In a pipe crawler's gearbox bay, two axles meet end to end. This piece carries both inner ends.

Datum: the bay's flat pad, and the plane midway between the axles.

- Axles: 12 mm, on one line 16.5 mm above the pad, their ends 1 mm apart.
- Each runs in a ball bearing 12 × 21 × 5 mm, lying 0.5 to 5.5 mm from the mid-plane. Its outer ring may be touched outside 18.5 mm diameter.
- Each axle pushes with up to 450 N, in any direction across its line.
- Retaining clips turn 6.8 mm from the mid-plane on both sides.
- Square to the axles, bevel teeth begin 13.3 mm from their line. Beyond that only the lowest 5 mm above the pad is free, out to 22.5 mm.
- The pad is 12 mm wide and can be drilled to suit.
- Greased, dry bay. 120 a year.

The two bearings and the gap between the axles set the thickness: 5 + 1 + 5 = 11 mm. Each bearing is pressed in from its own side against a 1 mm web, opened to 18.5 mm so that only the outer ring touches it. The faces stay 1.3 mm clear of the clips.

The bevel teeth limit the upright part to 25.6 mm, which leaves 2.3 mm beside each bore. 

A 3 mm foot runs out under the teeth to 22 mm each side. It is loaded most when both axles push up and sideways at 45°, together 636 N each way. With the screws 35 mm apart, one of them then takes 636 / 2 + 636 × 16.5 / 35 = 618 N, 4.7 mm out: 618 × 4.7 / (11 × 3² / 6) = 176 MPa, which 6061-T6 carries, since it yields at 240 MPa or more. Its two M3 screws are countersunk, so nothing stands up into the gears. Two dowel holes, 18 mm apart, put the bores back on the axles' line after removal.

It is milled from bar. The 0.3 mm lead-ins help the bearings start straight.

The part in build123d (millimetres):

```python
"""Bearing block. Stands between the bevel gears, and carries the inner ends of both axles."""

from build123d import *

RIGHT, LEFT = SIDES = (-1, 1)
CLEAR = {1.6: 1.8, 2: 2.4, 2.5: 2.9, 3: 3.4, 4: 4.5, 5: 5.5, 6: 6.6}
COUNTERSINK = 2.24  # ISO 10642 head, in screw diameters
PRESS = 0.01
DOWEL_D, DOWEL_L, DOWEL_PLAY = 3, 8, 0.05  # every dowel is pressed half into one piece, and slides into the other
BEVEL_BEARING = (12, 21, 5, 14.8, 18.5)  # 6801
WHEEL_D = 150
AXLE_Z = WHEEL_D / 2
PAD_Z = 58.5
CENTRE_WEB = 1
BLOCK_X, BLOCK_Y, BLOCK_TOP, BLOCK_FOOT_Y, BLOCK_FOOT_T, BLOCK_SCREW_Y, BLOCK_DOWEL_Y = BEVEL_BEARING[2] + CENTRE_WEB / 2, 12.8, 88, 22, 3, 17.5, 9
UP = (Align.CENTER, Align.CENTER, Align.MIN)


def turned(*points):
    """The half section of a turned piece, from (diameter, z) or (diameter, z, chamfer)."""
    spots, corners = [Vector(p[0] / 2, p[1]) for p in points], []
    for k, point in enumerate(points):
        near = spots[k - 1], spots[(k + 1) % len(spots)]
        corners += [spots[k] + (n - spots[k]).normalized() * point[2] for n in near] if len(point) > 2 else [spots[k]]
    with BuildSketch(Plane.XZ) as section:
        with BuildLine():
            Polyline(corners, close=True)
        make_face()
    return section.sketch


def mouths(points, normal):
    """Places for holes that open toward normal."""
    return Locations(*[Plane(point, z_dir=normal) for point in points])


class Bore(BasePartObject):
    """A flat-bottomed hole, with a lead-in or a countersink if mouth is given."""

    def __init__(self, d, depth, mouth=0):
        with BuildPart() as cutter:
            revolve(turned((0, 0), *([(d + 2 * mouth, 0), (d, -mouth)] if mouth else [(d, 0)]), (d, -depth), (0, -depth)), Axis.Z)
        super().__init__(cutter.part, mode=Mode.SUBTRACT)


class Countersunk(Bore):
    def __init__(self, size, depth):
        super().__init__(CLEAR[size], depth, (COUNTERSINK * size - CLEAR[size]) / 2)


class DowelHole(Bore):
    def __init__(self):
        super().__init__(DOWEL_D + DOWEL_PLAY, DOWEL_L / 2 + 0.5, 0.3)


BRACKET_AXIS = AXLE_Z - PAD_Z

with BuildPart() as block:
    Box(2 * BLOCK_X, 2 * BLOCK_FOOT_Y, BLOCK_FOOT_T, align=UP)
    Box(2 * BLOCK_X, 2 * BLOCK_Y, BLOCK_TOP - PAD_Z, align=UP)
    for side in SIDES:
        with mouths([(side * BLOCK_X, 0, BRACKET_AXIS)], (side, 0, 0)):
            Bore(BEVEL_BEARING[1] - PRESS, BEVEL_BEARING[2], 0.3)
            Bore(BEVEL_BEARING[4], BLOCK_X)
    with Locations(*[(0, s * BLOCK_SCREW_Y, BLOCK_FOOT_T) for s in SIDES]):
        Countersunk(3, BLOCK_FOOT_T)
    with mouths([(0, s * BLOCK_DOWEL_Y, 0) for s in SIDES], (0, 0, -1)):
        DowelHole()

result = block.part
```
